A welding positioner's table hangs between two upright sides; design one side, usable left and right, 120 a year. Datum: x forward from 10 mm behind the frame's rear wall, z up from the floor.

The side stands on 12 mm thick feet. The tilt trunnion is at x 555, z 710, in a bearing boss 90 mm across, and can press down with 15 kN at the drive's peak. The table is 830 mm across, its underside 125 mm from the trunnion axis. It tilts forward from level to 135°, and the side's inner face lies 310 mm from the table's middle. A finger needs 25 mm between table and side at full tilt. Cross walls join the sides near x 13 and x 298. Two limit switches, each with holes for M4 screws 70 and 92 mm from the trunnion axis, sit in the direction 215°, measured from forward through up. Their cable passes through the side close by.

The load acts in the plane of the side, so a flat plate is enough: 12 mm S235, laser cut, with no bends.

The outline is a C. A long foot runs forward to x 850 under the load, and a throat opens for the tilted table. At 135° the table's rim comes nearest at about x 448, z 426, and the throat's edge there leaves about 27 mm.

Behind the throat the plate is still 409 mm wide. 15 kN at 341 mm from the middle of that width gives 5,100 N m, or about 15 MPa, and its direct push adds 3 MPa. At 18 MPa in all it is stiff as well as strong.

The trunnion hole is 90.4 mm, to let the boss be lined up before welding, with at least 19 mm of steel round it. Two M4 threads take the switches, and a 16 mm hole passes their cable. Nothing is handed, so one part serves both sides.

The model, in build123d:

```python
"""Side plate, drawn lying flat: x is the brief's x, y is the brief's z, and z runs through the thickness."""

from collections import namedtuple
from build123d import *

Screws = namedtuple("Screws", "points m length")
Turned = namedtuple("Turned", "start outside inside", defaults=[()])  # steps are (diameter, up to z) or (diameter, up to z, end diameter)
N7 = 0.02
TRUNNION = (555, 710)
PLATE_T = 12
SIDE_OUTLINE = [(10, 12, 0), (850, 12, 0), (850, 42, 0), (497, 236, 90), (428, 360, 160), (418, 456, 20), (645, 686, 45), (602, 782, 55), (10, 695, 0)]  # x, z, corner; the throat leaves 25 mm for a finger at full tilt
TRUNNION_BOSS = Turned(0, [(90, 12), (104, 29)], [(68 - N7, 26), (62, 29)])  # the bearings in the bosses align themselves, so the frame needs no boring once welded
SWITCH_ANGLE = 215
SWITCH_SCREWS = Screws(((70, 0), (92, 0)), 4, 70)
DOWN = (Align.CENTER, Align.CENTER, Align.MAX)
CUT = Mode.SUBTRACT


def spin(angle):
    return Rot(0, 0, angle)


def seats(screws, at):
    return [at * Pos(x, y) for x, y in screws.points]


GROMMET_AT = (150, -62)


def bore(at, d, depth):
    """A hole from that place (or those places) into the face."""
    with Locations(*(at if isinstance(at, list) else [at])):
        Cylinder(d / 2, depth, align=DOWN, mode=CUT)


def tap(screws, at, depth):
    bore(seats(screws, at), screws.m, depth)


def prism(at, corners, height, mode=Mode.ADD):
    """An outline of (x, y) or (x, y, corner radius) that stands on the face."""
    with BuildSketch(Plane(at)) as outline:
        Polygon(*[c[:2] for c in corners], align=None)
        for x, y, r in (c for c in corners if len(c) > 2 and c[2]):
            fillet(outline.vertices().sort_by_distance((x, y, 0))[0], r)
    extrude(outline.sketch, height, dir=Plane(at).z_dir, mode=mode)


top = Pos(*TRUNNION, PLATE_T)
with BuildPart() as plate:
    prism(Pos(), SIDE_OUTLINE, PLATE_T)
    bore(top, TRUNNION_BOSS.outside[0][0] + 0.4, PLATE_T)
    tap(SWITCH_SCREWS, top * spin(SWITCH_ANGLE), PLATE_T)
    bore(top * spin(SWITCH_ANGLE) * Pos(*GROMMET_AT), 16, PLATE_T)

result = plate.part
```
